The rotor core of a servo motor is a stack of 144 equal sheets, in two halves, each carrying one row of magnets. Origin on the axis, y up, mm.
- Shaft: ground to 34.05, with a keyway 6 wide and 2 deep, straight down.
- Magnets: eight to a row, evenly spaced, each an arc of 40° with an inner radius of 34.75. They are bonded on and need spacing while the glue cures.
- The rear row must stand 7.5° round from the front row, to cancel cogging.
- Torque up to 23.3 N m, reversing; up to 3,000 rpm.
- The core must never come loose on the shaft.

Yearly need: 2,880,000 sheets, preferably all from one tool.

One stamped shape can give both rows if half the sheets are turned over. The tongue that enters the keyway therefore lies 3.75° off the magnets' symmetry; turning a half over doubles that to 7.5°. The sheet is 0.35 mm M270-35A, which carries the magnets' flux with little eddy loss.

The outside is 69.5 mm, the magnets' inner diameter. Eight nibs stand between them. The gap of 5° is 3.0 mm wide there, so a nib of 2.6 mm leaves 0.2 mm each side for glue, and 0.8 mm of height is enough to locate a magnet.

The bore is 34 mm, 0.05 tight on the shaft, with a tolerance of −0.045 to +0.025 so that every sheet grips. The tongue is 5.9 mm wide and 1.7 high: it enters the keyway freely, clocks the sheet and backs up the press fit. Bore, tongue and rim are cut in one stroke, so they run true.

The model, in CadQuery:

```python
"""Rotor lamination. Its tongue runs in the shaft's keyway, half the stagger beside a pole: the rear pack is turned over, which gives the whole of it."""

import cadquery as cq

STATOR_SHEET = 0.35
ROTOR_SHEET = STATOR_SHEET
POLES, STAGGER = 8, 7.5
CORE_D = 69.5
CORE_BORE = 34
NIB_W, NIB_H = 2.6, 0.8
TONGUE_W = 5.9
TONGUE_H = 1.7

# nibs that space the magnets
nibs = (
    cq.Workplane("XY")
    .polarArray(CORE_D / 2, 180 / POLES - STAGGER / 2, 360, POLES)
    .rect(2 * NIB_H, NIB_W)
    .extrude(ROTOR_SHEET)
    .edges("|Z")
    .fillet(0.3)
)

tongue = (
    cq.Workplane("XY")
    .center(0, -CORE_BORE / 2)
    .rect(TONGUE_W, 2 * TONGUE_H)
    .extrude(ROTOR_SHEET)
    .edges("|Z")
    .fillet(0.4)
)

lamination = (
    cq.Workplane("XY")
    .circle(CORE_D / 2)
    .circle(CORE_BORE / 2)
    .extrude(ROTOR_SHEET)
    .union(nibs)
    .union(tongue)
)

result = lamination
```
